- Closes the left side of a 63 A, 230 V breaker pole, 18 mm wide, that may break 4,500 A. Indoors, -5 to 40 °C.
- Datums: pole's middle plane, rail face, rail centre line. The other case half ends at the middle plane, but 3 mm further left along the rail seat, and at the left face from 42 mm forward. Inside, its rear wall runs on to the cover's floor, 7.5 mm left, and its tubes round the side screws, 4.2 mm wide, and round the rivets end 6.3 mm left.
- Carries two 2 mm steel pins that end 8 mm left of the middle: 58 mm forward and 9 below centre, and 46.5 forward and 8 above.
- Helps to seat the fixed contact and the bimetal's adjusting nut, which run hot.
- Terminal screws lie on the middle plane, 32 mm above and below centre. Each turns with 2 N m in a wire clamp 9.5 mm wide. Wires are up to 6.9 mm across.
- Two side screws, 36.4 mm forward and 23.5 above and below centre, have heads 4.2 mm wide and 1.8 high. Nothing may stand out beyond 9 mm.
- Four rivets 2.4 mm thick, with heads 3.6 mm wide, hold the cover on: 9.2 mm forward and 35.7 above and below centre, and 58 forward and 19 above and below.
- 500,000 a year.

Hot seats under steady load decide the material: PA6 with 30% glass creeps less than plain PA6. At 500,000 a year the cover is injection moulded.

The seam runs through the axes of the screw wells and wire mouths. Each is therefore half open at the seam and needs no slide. Along the rail seat the cover's rear wall is cut back 3 mm to meet the other half's.

The floor is mostly 1.3 mm thick. The pins sit in blind holes 2.03 mm wide that end 8.03 mm from the middle, so at least 0.77 mm of plastic still covers their ends.

Rails 2.6 mm high stop the wire clamps from turning. Their outer edges are 8.2 mm apart, so 2 N m puts 2,000 / 8.2 = 244 N on a rail. Counterbores 1.8 mm deep take the side screws' heads flush. Resistance to a 4,500 A arc is to be tested.

The model, in CadQuery:

```python
"""Outer cover. The base is the other case half.

x = 0 is the pole's middle plane, with left towards -x. y = 0 is the rail face, with forward towards -y.
z points up, and the rail's centre line lies at z = 56.
"""

import cadquery as cq
from math import atan2, copysign, cos, degrees, dist, radians, sin, tan

PITCH = 18
MID, HEIGHT, NOSE = 56, 80, 45  # nose: DIN 43880
TOP, BOTTOM = MID + HEIGHT / 2, MID - HEIGHT / 2
BACK, SHOULDER, NOSE_ROOT, FRONT = 5, -38, -42, -61.5
WALL = 1.4
FLOOR = 1.5
RIB = 1.2
DRAFT = 0.6
HALF, INSIDE = PITCH / 2, PITCH / 2 - FLOOR
RAIL, RAIL_SLOT, RAIL_HOOK = 35.2, 1.3, 1.5  # seat for a top-hat rail EN 60715 TH35-7.5, between the fixed hook and the sprung latches
RAIL_LIFT = 2.2  # room under the rail: lifted against the latches, the case tilts off its hook
LEDGE = MID - RAIL / 2 - RAIL_LIFT
SEAT_SEAM, LAP = -3, 1.05  # the base's back wall reaches across the seam and laps the cover's
RIVET_D = 2.4
RIVET_HEAD = 3.6
RIVET_SINK = 1
BOSS_D = 5.2
TUBE_END = -6.3
SCREW_TUBE = 4.2
SCREW_BOSS = 6.1
NOSE_RIVETS = [(-58, MID + 19), (-58, MID - 19)]
POLE_RIVETS = [(-9.2, MID + 35.7), (-9.2, MID - 35.7)]
SIDE_SCREWS, SIDE_HOLE, SIDE_SINK = [(-36.4, MID + 23.5), (-36.4, MID - 23.5)], 2.4, 1.8
BEAD_Y = -24
TERMINAL_Z = 32
WELL_D, COLLAR_D, COLLAR_H = 7, 10, 1.5  # the collars keep a finger off the screws
MOUTH_W = 8
MOUTH_Y = (-21, -13.9)
HEAD_STOP, POCKET_BACK = -35.9, (-12.55, -11.5)
TONGUE_Y, TONGUE_T, TONGUE_W, TONGUE_END = -21.75, 1.52, 6, 38.3
CAGE_T = 1.21
CAGE_X = 4.15
CAGE_LOW = 4.5
GUIDE_X = CAGE_X + CAGE_T / 2 + 0.15
HANDLE = (-58, 47)
CHEEK_D = 14.6
WINDOW_HALF = 5.5
SEAL_R, SEAL_D = 5.7, 1.3
PIVOT, PIN_D, PIN_L, HUB_D = (-46.5, 64), 2, 16, 4.4
CRANK_R = 4.3
CRANK_OFF = 143
LINK_D = 1.4
LATCH_R = 9.8
LATCH_AT = 160
LATCH_WAY = 292
LATCH_EYE = 3.6
EYE_SKEW = 4
LEVER_HUB = -6.3
CONTACT_PIN = (9.9, 5.1)
CONTACT_L = 11.1
CONTACT_R = 2.3
TOUCH = 12.5
SPRING_Y = -41.9
SEAT_Z = 55.9
TIP_SIZE = (5, 4, 1)
COIL_WIRE = 2.8
COIL_END_Y = -30.4
BIMETAL_Z, BIMETAL_T, BIMETAL_LAP, BIMETAL_LIP = 76.75, 0.91, -6.4, (-31.55, 4.2)
ADJUSTER_Y, NUT_Z, RUNNER_Y = -0.7, 82, -3
CHEEK_Y = (-20.25, -3.55)
CHEEK_Z = (37.6, 54)
LATCH_HALF = 5.5
LATCH_SPRING = (1.9, 19.4)
SPRINGS = {"contact": (0.55, 4, 7.5, 12.5)}


def polar(centre, r, angle):
    return centre[0] + r * cos(radians(angle)), centre[1] + r * sin(radians(angle))


def bearing(a, b):
    return degrees(atan2(b[1] - a[1], b[0] - a[0]))


def framed(origin, angle, along, across):
    """A point given along and across a line that leaves origin at an angle."""
    return polar(polar(origin, along, angle), across, angle + 90)


CRANK = polar(HANDLE, CRANK_R, CRANK_OFF)
LATCH_PIN = polar(PIVOT, LATCH_R, LATCH_AT)
LINK_END = polar(LATCH_PIN, LATCH_EYE, LATCH_WAY + EYE_SKEW)
TIP_Y, TIP_TOP = polar(framed(PIVOT, -TOUCH, CONTACT_PIN[0] + CONTACT_L, CONTACT_PIN[1]), CONTACT_R, -90)
FOOT_Z = BIMETAL_Z + (BIMETAL_T + TONGUE_T) / 2
COIL_FACE = COIL_END_Y + COIL_WIRE / 2
HORN_Z = TIP_TOP - TIP_SIZE[2] - 1.21 / 2
STRIPS = {
    "line tongue": ([(TONGUE_Y, MID + TONGUE_END), (TONGUE_Y, FOOT_Z + 3), (BIMETAL_LAP - 3, FOOT_Z + 3), (BIMETAL_LAP, FOOT_Z), (1.6, FOOT_Z)], TONGUE_T, TONGUE_W, 1.3),
    "coil tongue": ([(TONGUE_Y, MID - TONGUE_END), (TONGUE_Y, 31), (COIL_FACE + TONGUE_T / 2, 31), (COIL_FACE + TONGUE_T / 2, 38)], TONGUE_T, TONGUE_W, 1.3),
    "fixed contact": ([(COIL_FACE + 1.21 / 2, 52), (COIL_FACE + 1.21 / 2, HORN_Z), (-21, HORN_Z), (-21, 40)], 1.21, 8, 1),
    "runner": ([(RUNNER_Y + 0.3, BIMETAL_Z - BIMETAL_T), (BIMETAL_LAP, BIMETAL_Z - BIMETAL_T), (-20.5, 69), (RUNNER_Y, 58), (RUNNER_Y, 41)], BIMETAL_T, 8, 0.9),
    "yoke": ([(-32.6, 37.1), (-44, 37.1), (-44, 53.2), (-32.6, 53.2)], 0.91, 12, 0.9),
}


def at(x):
    """The workplane across the module at x, with y to the right and z up."""
    return cq.Workplane("YZ", origin=(x, 0, 0))


def box(u0, u1, v0, v1):
    return [(u0, v0), (u1, v0), (u1, v1), (u0, v1)]


def inset(points, d):
    """The outline moved inwards by d, with its corners kept sharp."""
    before, after = points[-1:] + points[:-1], points[1:] + points[:1]
    area = sum(p[0] * b[1] - b[0] * p[1] for p, b in zip(points, after))
    way = 1 if area > 0 else -1
    moved = []
    for a, p, b in zip(before, points, after):
        into, out = bearing(a, p), bearing(p, b)
        moved.append(polar(p, way * d / cos(radians((out - into) / 2)), (into + out) / 2 + 90))
    return moved


def pad(outlines, start, end, taper=DRAFT):
    """Solids on outlines from start to end along x, narrowing by the draft as they go."""
    narrowing = abs(end - start) * tan(radians(taper))
    solids = []
    for points in outlines:
        sections = [cq.Wire.makePolygon([cq.Vector(x, y, z) for y, z in section], close=True)
                    for x, section in ((start, points), (end, inset(points, narrowing)))]
        solids.append(cq.Solid.makeLoft(sections, True))
    return cq.Workplane(obj=cq.Compound.makeCompound(solids))


def cones(d, centres, start, end, taper=DRAFT):
    """Round bosses or holes from start to end along x, narrowing by the draft as they go."""
    length = abs(end - start)
    return cq.Workplane(obj=cq.Compound.makeCompound([
        cq.Solid.makeCone(d / 2, d / 2 - length * tan(radians(taper)), length, cq.Vector(start, y, z), cq.Vector(end - start, 0, 0))
        for y, z in centres]))


def discs(d, centres, start, end):
    return at(start).pushPoints(centres).circle(d / 2).extrude(end - start)


def oblong(a, b, w, start, end):
    return (at(start).center((a[0] + b[0]) / 2, (a[1] + b[1]) / 2)
            .slot2D(dist(a, b) + w, w, bearing(a, b)).extrude(end - start))


def band(path, t, r, start, end):
    """A strip that is bent along a path."""
    middle_r = r + t / 2
    section = at(start).moveTo(*framed(path[0], bearing(path[0], path[1]), 0, t / 2))
    for way in (path, path[::-1]):
        for a, p, b in zip(way, way[1:], way[2:]):
            into = bearing(a, p)
            turn = (bearing(p, b) - into + 180) % 360 - 180
            reach = middle_r * tan(radians(abs(turn) / 2))
            inwards = copysign(middle_r / cos(radians(turn / 2)) - middle_r, turn)
            section = (section.lineTo(*framed(p, into, -reach, t / 2))
                       .threePointArc(framed(p, into + turn / 2, 0, inwards + t / 2), framed(p, into + turn, reach, t / 2)))
        last = bearing(way[-2], way[-1])
        section = section.lineTo(*framed(way[-1], last, 0, t / 2)).lineTo(*framed(way[-1], last, 0, -t / 2))
    return section.wire().extrude(end - start)


def mirrored(points):
    return [(y, 2 * MID - z) for y, z in reversed(points)]


def outline():
    """The side profile of a pole."""
    seat, nose = RAIL / 2, MID + NOSE / 2
    upper = [(FRONT, nose), (NOSE_ROOT, nose), (SHOULDER, nose + 3.5), (SHOULDER, TOP), (-11, TOP), (-2, TOP - 2), (BACK, TOP - 2)]
    hook = [(BACK, MID + seat - RAIL_HOOK), (RAIL_SLOT, MID + seat - RAIL_HOOK), (RAIL_SLOT, MID + seat), (0, MID + seat)]
    ledge = [(0, LEDGE), (2.4, 36), (4.2, 35), (BACK, 33.8)]
    return upper + hook + ledge + mirrored(upper)


def back_wall(inset=0):
    """The inside of the wall behind the adjuster and along the rail seat"""
    return [(3.2 - inset, 90), (3.2 - inset, 75.1 + inset), (-WALL - inset, 75.1 + inset), (-WALL - inset, 37.4)]


def room():
    """The hollow inside the walls"""
    nose = MID + NOSE / 2 - WALL
    upper = [(FRONT + WALL, nose), (NOSE_ROOT + 0.5, nose), (SHOULDER + WALL, nose + 4.3), (SHOULDER + WALL, TOP - 3),
             (-32.3, TOP - 3), (-32.3, TOP - FLOOR), (-11, TOP - FLOOR), (-3.2, TOP - 3.2)]
    rear = [(3.2, TOP - 3.4), *back_wall()[1:], (-3.2, 37.4)]
    return upper + rear + mirrored(upper)


def terminal_ribs(side, t=RIB):
    """The walls of a cage's pocket, and two pads that keep a loose screw down its well."""
    inner = MID + side * (TERMINAL_Z - CAGE_LOW - 0.2)
    pads = [box(SHOULDER + 1, HEAD_STOP, *[MID + side * TERMINAL_Z + way * z for z in (2.9, 5.2)]) for way in (1, -1)]
    return [box(SHOULDER + 1, POCKET_BACK[1], inner - side * t, inner),
            box(*POCKET_BACK, inner - side * t, MID + side * (HEIGHT / 2 - 1)), *pads]


def cage_guides(side):
    """Two rails that take the screwdriver's torque off a cage."""
    return [box(-32.5, -12.2, MID + side * (TERMINAL_Z + z), MID + side * (TERMINAL_Z + z + RIB)) for z in (-3.2, 3.8)]


def latch_pocket():
    return [(-1.8, LEDGE), (-1.8, BOTTOM), (0.1, BOTTOM), (0.1, LATCH_SPRING[1]), (3.8, LATCH_SPRING[1]), (3.8, 32),
            (BACK + 1, 32), (BACK + 1, 39), (0.1, 39), (0.1, LEDGE)]


def collar(z):
    """One half of the collar round a screw well."""
    r, f = COLLAR_D / 2, COLLAR_H - 0.1
    return (cq.Workplane("YZ", origin=(0, SHOULDER, z))
            .moveTo(0.6, 0).lineTo(0.6, r).lineTo(f - COLLAR_H, r)
            .threePointArc(polar((f - COLLAR_H, r - f), f, 135), (-COLLAR_H, r - f))
            .lineTo(-COLLAR_H, 0).close()
            .revolve(180, (0, 0), (-1, 0)))


def well(z):
    start = HEAD_STOP + 0.2
    return cq.Workplane("XZ", origin=(0, start, z)).circle(WELL_D / 2).extrude(start - SHOULDER + COLLAR_H + 1)


outer, floor = -HALF, -INSIDE
nose = (MID - NOSE / 2, MID + NOSE / 2)

cover = (
    pad([outline()], 0, outer)
    .union(cones(1.6, [(BEAD_Y, BOTTOM)], 0, outer))
    .cut(cones(3.4, [(BACK + 0.9, 85)], 0, outer, -DRAFT))
    .cut(pad([room()], 0, floor))
    .cut(pad([box(-70, NOSE_ROOT, 0, 110)], 0, outer))
    .union(pad([box(FRONT + 0.9, NOSE_ROOT + 0.5, nose[0] + 0.9, nose[1] - 0.9)], outer, floor, taper=0))
)

# Ribs round the terminals, the adjuster's nut and the arc chute, the anvil under the fixed contact and the spring seat's socket
nut_ribs = [box(ADJUSTER_Y - 4.1, 3.6, NUT_Z - 1.3, NUT_Z), box(ADJUSTER_Y - 4.1, 3.6, NUT_Z + 2.4, NUT_Z + 3.7),
            box(ADJUSTER_Y - 4.1, ADJUSTER_Y - 2.8, NUT_Z - 1.3, NUT_Z + 3.7)]
cover = cover.union(pad([*terminal_ribs(1), *terminal_ribs(-1), *nut_ribs, box(*POCKET_BACK, 79, 83),
                         box(-23, -21.8, 33, 56.8), box(-26.6, -22.4, HORN_Z - 2, HORN_Z), box(-23.6, -22.4, 55.6, HORN_Z),
                         box(SPRING_Y - 3.1, SPRING_Y + 3.1, SEAT_Z - 1.1, SEAT_Z + 0.7)], floor, 0))
cover = cover.union(cones(BOSS_D, POLE_RIVETS, floor, TUBE_END))
slope = [(-45, 75), (SHOULDER + 1, 82.1), (SHOULDER + 1, 90), (-45, 90)]
cover = cover.union(cones(SCREW_BOSS, SIDE_SCREWS, floor, 0).cut(pad([slope, mirrored(slope)], floor, 0, -DRAFT)))

# Lower ribs, notched for the strips that they hold
cover = (
    cover
    .union(pad([box(-30.2, -19.2, 55.6, 56.8), box(-30.2, -28.2, 55.6, HORN_Z + 1.3), box(RUNNER_Y - 1.6, -1, 55.6, 56.8)], floor, -2.8))
    .union(pad([box(-46, -42.4, 44.4, 45.6), box(-41.9, -40.8, 34.2, 38.7), box(-41.9, -40.8, 51.6, 55)], floor, -4.8, taper=0))
    .union(pad([*cage_guides(1), *cage_guides(-1)], floor, -GUIDE_X, taper=0))
)
cheek_frame = pad([box(-22, -1, CHEEK_Z[0] - 1.3, CHEEK_Z[1] + 1.7)], floor, -6.7, taper=0).cut(
    pad([box(CHEEK_Y[0] - 0.1, CHEEK_Y[1] + 0.1, CHEEK_Z[0] - 0.1, CHEEK_Z[1] + 0.1), box(-3, 0, 30, CHEEK_Z[0] - 0.1)], floor, -6.7, taper=0))
cover = cover.union(cheek_frame)
for path, t, w, r in STRIPS.values():
    cover = cover.cut(band(path, t + 0.2, r - 0.1, 0 if w < 12 else -4, -(w / 2 + 0.03)))
cover = (
    cover
    .cut(cq.Workplane("XY", origin=(0, SPRING_Y, SEAT_Z)).circle((SPRINGS["contact"][1] + 0.2) / 2).extrude(2))
    .cut(pad([box(BIMETAL_LIP[0] - 1.2, BIMETAL_LIP[0] + 1.6, 81, 84)], 0, -4, taper=0))  # the bimetal bends into this notch
    .cut(cq.Workplane("XY", origin=(0, ADJUSTER_Y, NUT_Z - 2)).circle(3.2 / 2).extrude(6))
    .union(discs(HUB_D - 0.2, [HANDLE], floor, -WINDOW_HALF))
    .union(discs(HUB_D - 0.2, [PIVOT], floor, LEVER_HUB - 0.2))
)

# Wire mouths, screw wells, the vents at the top and under the arc chute, and the rail latch's pocket
for s in (1, -1):
    cover = (
        cover
        .cut(pad([box(*MOUTH_Y, MID + s * (HEIGHT / 2 - 2), MID + s * (HEIGHT / 2 + 1))], 0, -MOUTH_W / 2))
        .union(collar(MID + s * TERMINAL_Z))
        .cut(well(MID + s * TERMINAL_Z))
    )
cover = cover.cut(pad([box(ADJUSTER_Y - 1, ADJUSTER_Y + 1, TOP - 4, TOP), box(-6, -4, BOTTOM, BOTTOM + 3.6), latch_pocket()],
                      0, -(LATCH_HALF + 0.2)))
# The narrow notch in the back wall behind the rail latch
cover = cover.cut(cq.Workplane("XZ", origin=(0, BACK + 1, 30.5)).rect(4.4, 4).extrude(BACK + 1 - 3.6))

# The seam steps aside on the rail seat
cover = cover.cut(pad([box(-WALL - 0.1, 0.05, LEDGE - 0.05, MID + RAIL / 2 + 0.05)], 0, SEAT_SEAM))
# Inside, the base's wall runs on to the cover's floor: 10 mm of creepage from the arc runner round it to the rail
cover = cover.cut(pad([back_wall(LAP + 0.05) + back_wall()[::-1]], 0, floor))

# Outside: the sunk rear band and the notches at the shoulders
rear_band = [(-1.5, 100), (-1.5, 80.5), (-7.8, 80.5), (-7.8, 31.5), (-1.5, 30.5), (-1.5, 10), (8, 10), (8, 100)]
cover = (
    cover
    .cut(pad([rear_band], outer, outer + 0.6, taper=0))
    .cut(pad([box(-36.4, -33, MID + s * (HEIGHT / 2 - 2), MID + s * HEIGHT / 2) for s in (1, -1)], outer, outer + 2.5, taper=0)
         if False else
         pad([box(-36.4, -33, MID + s * (HEIGHT / 2 - 2), MID + s * HEIGHT) for s in (1, -1)], outer, outer + 2.5, taper=0))
)

# The cheek round the handle, open towards the window and the link
cheek_rim = (
    discs(CHEEK_D, [HANDLE], floor, -WINDOW_HALF)
    .cut(pad([box(FRONT + WALL, 0, 0, 100)], floor, -WINDOW_HALF, taper=0))
    .cut(discs(2 * CRANK_R + LINK_D + 0.6, [HANDLE], floor, -WINDOW_HALF))
    .cut(oblong(CRANK, LINK_END, LINK_D + 0.6, floor, -WINDOW_HALF))
)
cover = (
    cover
    .union(discs(CHEEK_D, [HANDLE], outer, floor))
    .union(cheek_rim)
    .union(discs(BOSS_D, NOSE_RIVETS, floor, TUBE_END))
    .cut(cones(SCREW_TUBE + 0.1, SIDE_SCREWS, 0, TUBE_END))
    .cut(discs(4.6, SIDE_SCREWS, outer, outer + SIDE_SINK))
)

# Grip grooves, the rings round the handle's axis and the sunk middle field
rows = [(y, z) for y in (-14, -23) for z in (91.3, 89.3)] + [(-17.3, z) for z in (22.6, 20.6)]
for y, z in rows:
    cover = cover.cut(oblong((y, z), (y - 5.8, z), 1.1, outer, outer + 0.5))
field = [(-32.4, 69.3), (-51.3, 69.3), (-51.3, 55), (-47.4, 50), (-46, 43), (-43, 39.5), (-32.4, 39.5), (-32.4, 10), (0, 10), (0, 100), (-32.4, 100)]
cover = (
    cover
    .cut(oblong((-29.4, 15), (-29.4, 22.8), 2, outer, outer + 0.5))
    .cut(at(outer).center(*HANDLE).circle(5.6 / 2).circle(4 / 2).extrude(0.3))
    .cut(at(outer).center(*HANDLE).circle((CHEEK_D + 0.8) / 2).circle(CHEEK_D / 2).extrude(0.3))
    .cut(pad([field], outer, outer + 0.2, taper=0))
)

# Holes for the pins, the rivets, the side screws and the seal
cover = (
    cover
    .cut(discs(PIN_D + 0.03, [HANDLE, PIVOT], 0, -PIN_L / 2 - 0.03))
    .cut(cones(RIVET_D + 0.1, POLE_RIVETS + NOSE_RIVETS, outer, outer + 1.5 * PITCH, -DRAFT))
    .cut(discs(RIVET_HEAD + 0.6, POLE_RIVETS + NOSE_RIVETS, outer, outer + RIVET_SINK))
    .cut(discs(SIDE_HOLE, SIDE_SCREWS, outer, 0))
    .cut(discs(SEAL_D, [polar(HANDLE, SEAL_R, 180)], outer, 0))
)

result = cover
```
